Base of a battery toy that rolls on the floor: it carries cells, drive and feet. 60,000 a year.

Datum: x rearward, y from the middle plane, z from the floor; mm.
- Three AA cells, up to 14.5 x 50.5, changed from below; their sprung contacts mustn't be crushed in a 0.9 m fall.
- Battery door: 43.7 x 61.2 x 1.6, underside at z 4.6, x -24.85 to 18.85, from 29.6 left to 31.6 right; an ear 10 wide runs on to 37 left for its screw. Two tabs on its right edge (x -14 and 6) lie over the floor; a captive 2.2 x 13 screw holds it at x -3, 33.6 to the left. Undone, it slides 2.5 to the left and drops out.
- Gearbox: four lugs, undersides at z 12, x 26.8 and 39.2, y ±29.3. Its case hangs through the floor to z 3.2, x 21.2 to 44.8, from 13.6 left to 8.8 right.
- Wheels: 30 across, axle at x 33, z 15, from 34 to 42 each side.
- Motor: axis x 12.6, z 34.2; its rear boss ends 35.8 to the right. It must not slide out, and its shaft stays free.
- Switch: ears at z 10.6, x -5.5 and 9.5, 49 to the left.
- Screwed from below to faces at z 7.2: legs (x -16, y ±49; x 38, y ±50), toes (x -35 and -51, y ±39.5), heels (x 56.5 and 63.5, y ±47.3), nose (x -41, y ±5.5).
- 70 N upward at a toe's tip (x -72) or heel's (x 71).

The pull on a toe decides the structure. A bare floor tongue, 15.4 mm wide and 1.8 thick, would see 70 x 37 / 8.3 = 310 MPa at x -35. So ribs 1.1 mm thick rise 12 mm above the floor on both sides of the toe screws and run back into the frame; at the heels the outer one and a third do the same. I estimate 32 MPa at the toes, to be tested. Coves of 0.5 mm ease the ribs' roots.

ABS, injection moulded, suits this many ribs and bosses. Nearly everything stands upright, so a plain two-plate mould opens along z without slides.

The cells lie side by side across the base, in a bay with a 1.6 mm roof. Stops hang from its roof, 0.5 mm from each cell's shoulder and foot, and catch the cell before it flattens its contacts. A notched fork stands 0.2 mm behind the motor's boss and leaves the shaft free. Screw heads sit in cups with 2 mm floors, above the underside.

The model, in CadQuery:

```python
"""Chassis."""

import math
import cadquery as cq

WALL = 2  # shells
PIN_DRAFT = 0.7
GAP = 0.2  # between mouldings that lie against each other
THIN = 1.6  # inner mouldings
FAR = 70  # beyond every shell
SCREW_D, PILOT_D, CLEAR_D = 2.2, 1.8, 2.4
BOSS_D, WELL_D, TUBE_D = 4.6, 4.8, 7.8
POWER_WIRE = 1.1
CLIP_D, CLIP_DEEP = 3.8, 3.8  # slit posts that hold the leads
SKIRT = (-32, -26.5, 56, 64, 49, 60, 57)
FLOOR_Z, FLOOR_T = 3, 1.8  # the chassis's floor
RIB_T, RIB_TOP, RIB_PAIR = 1.1, 17, 3.9  # its ribs; two run into each foot and heel, so far from the screws
RIB_COVE, WALL_COVE = 0.5, 0.8  # radii at the roots of its ribs, and where the inner mouldings' walls meet
CUP_Z = 7.2  # top of the cups in which its screws sit
SKIRT_SCREWS = [(-16, 49), (38, 50)]
FOOT_W = 39.5
TOE_SCREWS = [(-35, FOOT_W), (-51, FOOT_W)]
SILL_W = FOOT_W + RIB_PAIR  # the rib that runs from the toes to the heel
HEEL_SCREWS = [(56.5, SILL_W + RIB_PAIR), (63.5, SILL_W + RIB_PAIR)]
NOSE = (-65.5, 13, 17.5)  # the chassis's nose: x of its front, half width, top
MODULE = 0.5
CENTRE_PLAY = 0.04
PINION_Z, WHEEL_Z, OUTPUT_Z = 10, 36, 37
WHEEL_D = 30
WHEEL_W = (34, 42)
AXLE_AT = (33, WHEEL_D / 2)
STAGE_ANGLES = (90, 140, 180)  # from the axle to the second gear, on to the first, on to the motor
CASE_W = (13.6, -8.8)  # the outer faces of the left and the right half
CASE_LUGS = [(AXLE_AT[0] + u, w) for w in (29.3, -29.3) for u in (-6.2, 6.2)]
CASE_LUG_Z = 12
NOSE_SCREWS, NOSE_RIB = [(-41, -5.5), (-41, 5.5)], (9.6, 14)  # the ribs that carry the nose: w, top
BASE_CLIPS = [((1.5, -24), 90), ((-8.5, 22), -10)]  # grip the two supply leads on the cell bay's roof: x, y, the slit's angle
CELL_L = 50.3
CELL_X = (-17.7, -3, 11.7)
CELL_Z = 13.7
CELL_PITCH = CELL_X[1] - CELL_X[0]
CELL_PIP, CELL_WAYS = 1.2, (1, -1, 1)  # the plus pole's height; 1: it points to the left
CELL_STOP, CELL_FLOAT = (9.2, 17.2), 0.5  # stops at each cell's shoulder and foot, which save the leaves in a fall: wide, z of the lower end; room to the cell
BAY_TOP, DOOR_Z, DOOR_SLIDE = 21.2, 4.6, 2.5
DOOR_W, DOOR_SCREW, DOOR_TABS = (29.6, -31.6), (CELL_X[1], -33.6), (-14, 6)
DOOR_NECK = (1.5, 8)
KEEPER = (4, 0.5, 1.45)  # the washer that grips that neck behind the thread: across, thick, bore
DOOR_THREAD_Z = DOOR_Z + DOOR_NECK[1] - GAP  # undone, the screw drops 5.7 until the washer lies on the door, and its tip is 0.5 below this
STRIP = 0.25
CONTACT_WIDE = 11
TAG = (2.6, 26)
LEAF_L = 7.6
LEAF_BEND = 1
LEAF_FOLD = 173
LEAF_REACH = STRIP + LEAF_BEND + (LEAF_BEND + STRIP) * math.cos(math.radians(180 - LEAF_FOLD)) + LEAF_L * math.sin(math.radians(LEAF_FOLD))
LEAF_PRESS = 0.2  # the leaves lie as the cells press them, straight and reaching so far into the poles
BAY_W = CELL_L / 2 + LEAF_REACH - LEAF_PRESS
SWITCH_AT = (2, -49, 10.6)
SWITCH_EARS = 7.5
MOTOR_L = 25
MOTOR_TAIL = (10, 2)
CURVE_STEPS = 12  # points on a smooth line for each of its poles


def slope(degrees):
    return math.tan(math.radians(degrees))


def curve(loop):
    """A smooth closed line inside a polygon of (point, r): r rounds that corner tightly, 0 as widely as it can."""
    poles = []
    for k, (p, r) in enumerate(loop):
        legs = [loop[k - 1][0] - p, loop[(k + 1) % len(loop)][0] - p]
        before, after = (p + leg * min(2 * r / leg.Length, 0.45) for leg in legs)
        poles += [before, p, after] if r else [p]
    points = []
    for k, pole in enumerate(poles):
        start, end = (poles[k - 1] + pole) * 0.5, (pole + poles[(k + 1) % len(poles)]) * 0.5
        for t in (i / CURVE_STEPS for i in range(CURVE_STEPS)):
            points.append(start * (1 - t) ** 2 + pole * (2 * t * (1 - t)) + end * t**2)
    points.append(points[0])
    return cq.Edge.makeSpline(points, parameters=[float(i) for i in range(len(points))])


def facing(points):
    return sum(((a - points[0]).cross(b - points[0]) for a, b in zip(points, points[1:])), cq.Vector()).normalized()


def inward(points):
    """For each corner of a flat polygon, the move that takes its sides in by 1."""
    normal = facing(points)
    sides = [normal.cross((b - a).normalized()) for a, b in zip(points, points[1:] + points[:1])]
    return [(a + b) * (1 / max(1 + a.dot(b), 0.05)) for a, b in zip(sides[-1:] + sides, sides)]


def ring(outline, height, inset=0.0):
    """An outline of (x, y) or (x, y, r) at that height, drawn in by inset."""
    points = [cq.Vector(p[0], p[1], height) for p in outline]
    radii = [p[2] if len(p) > 2 else 0 for p in outline]
    return [(p + move * inset, r) for p, move, r in zip(points, inward(points), radii)]


def sewn(faces):
    return cq.Solid.makeSolid(cq.Shell.makeShell(faces))


def stack(lower, upper):
    """A solid through two smooth closed loops, flat at both ends."""
    edges = [curve(lower), curve(upper)]
    caps = [cq.Face.makeFromWires(cq.Wire.assembleEdges([edge])) for edge in edges]
    return sewn([cq.Face.makeRuledSurface(*edges), *caps])


def turned(profile, centre=(0, 0)):
    """A round upright body from (radius, height) points."""
    return cq.Workplane("YZ", origin=(*centre, 0)).polyline(profile).close().revolve(360, (0, 0, 0), (0, 1, 0)).val()


def post(centre, d, base, top, draft=PIN_DRAFT):
    """A round post or pin, d across at base; it grows toward top by the draft (below 0: it shrinks)."""
    return turned([(0, base), (d / 2, base), (d / 2 + abs(top - base) * slope(draft), top), (0, top)], centre)


def upright(outline, base, top, draft=PIN_DRAFT):
    """A sharp-cornered outline at base; it grows toward top by the draft (below 0: it shrinks)."""
    loops = [[p for p, _ in ring(outline, h, -abs(h - base) * slope(draft))] for h in (base, top)]
    sides = [[loops[0][k - 1], loops[0][k], loops[1][k], loops[1][k - 1]] for k in range(len(outline))]
    return sewn([cq.Face.makeFromWires(cq.Wire.makePolygon(points, close=True)) for points in (*loops, *sides)])


def group(solids):
    """Several solids on one workplane, to be joined or cut in one go."""
    return cq.Workplane().newObject(solids)


def box(u0, u1, v0, v1):
    return [(u0, v0), (u1, v0), (u1, v1), (u0, v1)]


def both(half):
    """A whole outline from its half on one side of v = 0."""
    return [*half, *((p[0], -p[1], *p[2:]) for p in half[::-1] if p[1])]


def polar(centre, r, degrees):
    return centre[0] + r * math.cos(math.radians(degrees)), centre[1] + r * math.sin(math.radians(degrees))


def pilot(at, base, length):
    """The cored hole for a tapping screw, with its lead-in."""
    way = math.copysign(1, length)
    return turned([(0, base - way), (SCREW_D / 2, base - way), (SCREW_D / 2, base), (PILOT_D / 2, base + way * 0.3), (PILOT_D / 2 - abs(length) * slope(0.6), base + length), (0, base + length)], at)


def well(at, face, seat, far, d=WELL_D):
    """A well from seat out to far, and the screw's hole through its floor to face."""
    way = math.copysign(1, far - seat)
    return turned([(0, face - way * 2), (CLEAR_D / 2, face - way * 2), (CLEAR_D / 2, seat), (d / 2, seat), (d / 2 + abs(far - seat) * slope(PIN_DRAFT), far), (0, far)], at)


def clip_slit(at, angle, top):
    """The slit in a post's end that grips leads."""
    ends = [polar(at, r * CLIP_D, angle) for r in (-1, 1)]
    outline = [polar(end, side * POWER_WIRE / 2, angle + 90) for end, side in zip((*ends, *ends[::-1]), (-1, -1, 1, 1))]
    return upright(outline, top - CLIP_DEEP, top + 1)


def skirt_section(front, x1, w1, w2, x2, w3, rear):
    return [(front, 0, 0), (front + 1.5, 30, 0), (x1, w1, 3), ((x1 + x2) / 2 - 4, w2, 0), (x2, w3, 5), (rear - 1.5, 30, 0), (rear, 0, 0)]


MESHES = [(OUTPUT_Z, PINION_Z), (WHEEL_Z, PINION_Z), (WHEEL_Z, PINION_Z)]
SHAFTS = [AXLE_AT]  # axle, second gear, first gear, motor
for (driven, driving), angle in zip(MESHES, STAGE_ANGLES):
    SHAFTS.append(polar(SHAFTS[-1], MODULE * (driven + driving) / 2 + CENTRE_PLAY, angle))
MOTOR_AT = SHAFTS[-1]
CUPS = [(x, side * w) for x, w in (*SKIRT_SCREWS, *TOE_SCREWS, *HEEL_SCREWS) for side in (-1, 1)] + NOSE_SCREWS
CONTACTS = [(CELL_X[0], 1, 1), (CELL_X[2], -1, 1), (CELL_X[0] + CELL_PITCH / 2, -1, 2), (CELL_X[1] + CELL_PITCH / 2, 1, 2)]  # x, side of the bay, cells
BAY_X = (CELL_X[0] - CELL_PITCH / 2, CELL_X[2] + CELL_PITCH / 2)


def door_outline(more, slide=0.0):
    x0, x1, y0, y1, ear = BAY_X[0] + GAP - more, BAY_X[1] - GAP + more, -DOOR_W[0] - more - slide, -DOOR_W[1] + more, DOOR_SCREW[1] - 3.4 - more - slide
    return [(x0, y0), (DOOR_SCREW[0] - 5 - more, y0), (DOOR_SCREW[0] - 5 - more, ear), (DOOR_SCREW[0] + 5 + more, ear), (DOOR_SCREW[0] + 5 + more, y0), (x1, y0), (x1, y1), (x0, y1)]


def rib(start, end, top=RIB_TOP):
    """An upright rib on the floor, from one (x, y) to the other, with a cove along both sides of its root."""
    along, floor = cq.Vector(*end) - cq.Vector(*start), FLOOR_Z + FLOOR_T
    side = cq.Vector(-along.y, along.x).normalized()
    outline = [(point[0] + side.x * way * RIB_T / 2, point[1] + side.y * way * RIB_T / 2) for point, way in ((start, 1), (end, 1), (end, -1), (start, -1))]
    blade = upright(outline, top, floor - 0.5, 0.6)
    half = RIB_T / 2 + (top - floor - RIB_COVE) * slope(0.6)

    def on(way, degrees):
        return polar((way * (half + 0.97 * RIB_COVE), 0.97 * RIB_COVE), RIB_COVE, 270 - way * degrees)

    root = (
        cq.Workplane(cq.Plane(origin=(*start, floor), xDir=side, normal=along))
        .moveTo(*on(-1, 5))
        .threePointArc(on(-1, 45), on(-1, 85))
        .lineTo(*on(1, 85))
        .threePointArc(on(1, 45), on(1, 5))
        .close()
        .extrude(along.Length)
    )
    return root.union(blade).val()


def frame_ribs(side):
    """One side of the frame that carries toes, heel and nose. 70 N at a claw's tip gives 32 MPa in it, at the heel's 19; the nose bears 130 N."""
    (toe, _), (heel, _), box_y, inner, roof = TOE_SCREWS[1], HEEL_SCREWS[1], BAY_W + 1, FOOT_W - RIB_PAIR, BAY_TOP + THIN - 0.1
    lengthwise = [((toe - 1, SILL_W), (heel + 1, SILL_W)), ((toe - 1, inner), (-8.7, inner)), ((SKIRT_SCREWS[1][0] + 3.2, SILL_W + 2 * RIB_PAIR), (heel + 1, SILL_W + 2 * RIB_PAIR))]
    ramps = [
        cq.Workplane("XZ").polyline(points).close().extrude(FAR, both=True).val()
        for points in (
            [(toe - 4, CUP_Z), (toe + 11, RIB_TOP + 0.2), (toe - 4, RIB_TOP + 1)],
            [(heel + 5, CUP_Z), (heel - 16, RIB_TOP + 0.2), (heel + 5, RIB_TOP + 1)],
        )
    ]
    across = [((x, box_y), (x, SILL_W), RIB_TOP - 0.5) for x in (BAY_X[0] - 0.7, -8.9)]
    across += [((AXLE_AT[0] - WHEEL_D / 2 - 1.8, box_y), (AXLE_AT[0] - WHEEL_D / 2 - 1.8, SILL_W + 0.2), roof)]  # with the leg's mudguard it shuts the tyre off from the leads
    across += [((52.6, -0.1), (51.2, 31), RIB_TOP - 0.5), ((51.2, 30.8), (49.2, SILL_W), RIB_TOP - 0.7)]  # the rear wall
    across += [((NOSE_SCREWS[0][0] - 4.5, NOSE_RIB[0]), (BAY_X[0] - 0.7, NOSE_RIB[0]), NOSE_RIB[1])]

    def on_side(start, end, *top):
        return rib(*((x, side * w) for x, w in (start, end)), *top)

    return [*(on_side(*line).cut(*ramps) for line in lengthwise), *(on_side(*line) for line in across)]


def door_screw_room(more, base, top, draft):
    """Where the undone screw and its washer slide with the door."""
    (x, y), half = DOOR_SCREW, KEEPER[0] / 2 + GAP + more
    return upright(box(x - half, x + half, y - DOOR_SLIDE - half, y + half), base, top, draft)


def cell_stop(x, side, reach):
    """It hangs from the bay's roof, above the pole and in front of the contact's plate; the face that the cell meets has a cove at its root."""
    (wide, low), front, back = CELL_STOP, reach + CELL_FLOAT, BAY_W - 1.2
    stop = upright(box(x - wide / 2, x + wide / 2, *sorted((side * (front - 2), side * back))), low, BAY_TOP + 0.5)
    room = upright(box(x - wide, x + wide, *sorted((0, side * front))), low - 1, BAY_TOP, -PIN_DRAFT)
    room = cq.Workplane(obj=room).faces(">Z").edges("|X").fillet(RIB_COVE)
    return cq.Workplane(obj=stop).cut(room).val()


top, ledge = FLOOR_Z + FLOOR_T, DOOR_Z + THIN
plan = both(skirt_section(*SKIRT))
tongues = [box(NOSE[0] + 2.4, -40, -4.2, 4.2), box(-46.5, -25, -10.85, 10.85)]
tongues += [box(x0, x1, *sorted(side * w for w in ws)) for side in (-1, 1) for x0, x1, *ws in
            ((-41.6, -20, FOOT_W - 9, SILL_W + 2.5), (TOE_SCREWS[1][0] - 4.3, -30, FOOT_W - RIB_PAIR - 1.3, SILL_W + 1.3), (40, HEEL_SCREWS[1][0] + 4.3, SILL_W - 1.7, SILL_W + 2 * RIB_PAIR + 1.3))]
motor_back = -CASE_W[1] + MOTOR_L + MOTOR_TAIL[1] + GAP
bay = cq.Workplane(obj=upright(box(*BAY_X, 2.1 - BAY_W, BAY_W - 2.1), ledge - 1, BAY_TOP, -0.6))
bay = bay.faces(">Z").edges("|Y").fillet(WALL_COVE)

chassis = cq.Workplane(obj=stack(ring(plan, FLOOR_Z, WALL + 0.7), ring(plan, top, WALL + 0.8)))
chassis = chassis.union(group([upright(tongue, FLOOR_Z, top, -2) for tongue in tongues]))
chassis = chassis.union(group([post(at, TUBE_D - 0.2, CUP_Z, top - 0.5, 1) for at in CUPS]))
chassis = chassis.union(upright(door_outline(GAP + THIN - 0.1, DOOR_SLIDE), top - 0.5, ledge + THIN, -1))
chassis = chassis.union(upright(box(BAY_X[0] - THIN + 0.2, BAY_X[1] + THIN - 0.2, -BAY_W - THIN, BAY_W + THIN), ledge, BAY_TOP + THIN, -0.6))
chassis = chassis.union(group([*frame_ribs(-1), *frame_ribs(1)]))
chassis = chassis.union(group([door_screw_room(THIN + 0.2, DOOR_THREAD_Z + THIN, top - 0.5, 0.6), post(DOOR_SCREW, BOSS_D + 0.4, DOOR_THREAD_Z + 8, DOOR_THREAD_Z)]))
chassis = chassis.union(group([post((x, -w), BOSS_D, CASE_LUG_Z, top - 0.5) for x, w in CASE_LUGS]))
clip_top = BAY_TOP + THIN + CLIP_DEEP + 0.4
chassis = chassis.union(group([post(at, CLIP_D, clip_top, BAY_TOP + 1).cut(clip_slit(at, angle, clip_top)) for at, angle in BASE_CLIPS]))
chassis = chassis.union(group([post((SWITCH_AT[0] + u, SWITCH_AT[1]), BOSS_D, SWITCH_AT[2], top - 0.5) for u in (-SWITCH_EARS, SWITCH_EARS)]))
# this fork keeps the motor in its sleeve, and leaves the shaft's rear end free
x, z = MOTOR_AT
chassis = chassis.union(group([upright(box(x - 4, x + 4, motor_back, motor_back + 1.3), z + 2, top - 0.5, 0.6), rib((x, motor_back + 1), (x, SILL_W + 0.2), z - 3)]))
chassis = chassis.cut(upright(box(x - 1.6, x + 1.6, motor_back - 1, motor_back + 2), z - 1.8, z + 3, 3))
chassis = chassis.cut(upright(door_outline(GAP, DOOR_SLIDE), ledge, FLOOR_Z - 1, 1))
chassis = chassis.cut(bay)
chassis = chassis.union(group([upright(box(x + CELL_PITCH / 2 - 0.5, x + CELL_PITCH / 2 + 0.5, -20, 20), CELL_Z + 3, BAY_TOP + 0.5, 1) for x in CELL_X[:2]]))  # ribs between the cells
for x, side, cells in CONTACTS:  # T-slots
    half, y = (CONTACT_WIDE + (cells - 1) * CELL_PITCH) / 2 + 0.05, [side * (BAY_W - v) for v in (0, 1, 3)]
    slot = [(x - half, y[0]), (x + half, y[0]), (x + half, y[1]), (x + half - 1.5, y[1]), (x + half - 1.5, y[2]), (x - half + 1.5, y[2]), (x - half + 1.5, y[1]), (x - half, y[1])]
    chassis = chassis.cut(upright(slot, BAY_TOP, ledge - 1, 0.6))
    if cells == 1:
        chassis = chassis.cut(upright(box(x - TAG[0] / 2 - 0.1, x + TAG[0] / 2 + 0.1, *sorted(y[:2])), BAY_TOP + 3, BAY_TOP - 0.5, 0))
chassis = chassis.union(group([cell_stop(x, side, reach) for x, way in zip(CELL_X, CELL_WAYS) for side, reach in ((-way, CELL_L / 2 - CELL_PIP), (way, CELL_L / 2))]))
chassis = chassis.cut(group([upright(box(x - 4.2, x + 4.2, -DOOR_W[1] - 1.2, -DOOR_W[1] + DOOR_SLIDE + 0.3), top, ledge + 3, 2) for x in DOOR_TABS]))
chassis = chassis.cut(group([upright(box(AXLE_AT[0] - 12.2, AXLE_AT[0] + 12.2, y0, y1), top + 0.1, FLOOR_Z - 1, 2)
                             for y0, y1 in ((-CASE_W[0] - 0.4, -CASE_W[1] + 0.4), (WHEEL_W[0] - 0.4, WHEEL_W[1] + 0.8), (-WHEEL_W[1] - 0.8, 0.4 - WHEEL_W[0]))]))
chassis = chassis.cut(upright(box(SWITCH_AT[0] - 4.7, SWITCH_AT[0] + 4.7, SWITCH_AT[1] - 3.5, SWITCH_AT[1] + 3.5), top + 1, FLOOR_Z - 1, 2))
chassis = chassis.cut(group([well(at, CUP_Z, CUP_Z - WALL, 0) for at in CUPS]))
chassis = chassis.cut(group([door_screw_room(0, DOOR_THREAD_Z, ledge - 1, 0.6), pilot(DOOR_SCREW, DOOR_THREAD_Z, 6.6)]))
chassis = chassis.cut(group([pilot((x, -w), CASE_LUG_Z, -7.5) for x, w in CASE_LUGS]))
chassis = chassis.cut(group([pilot((SWITCH_AT[0] + u, SWITCH_AT[1]), SWITCH_AT[2], -6.7) for u in (-SWITCH_EARS, SWITCH_EARS)]))

result = chassis
```
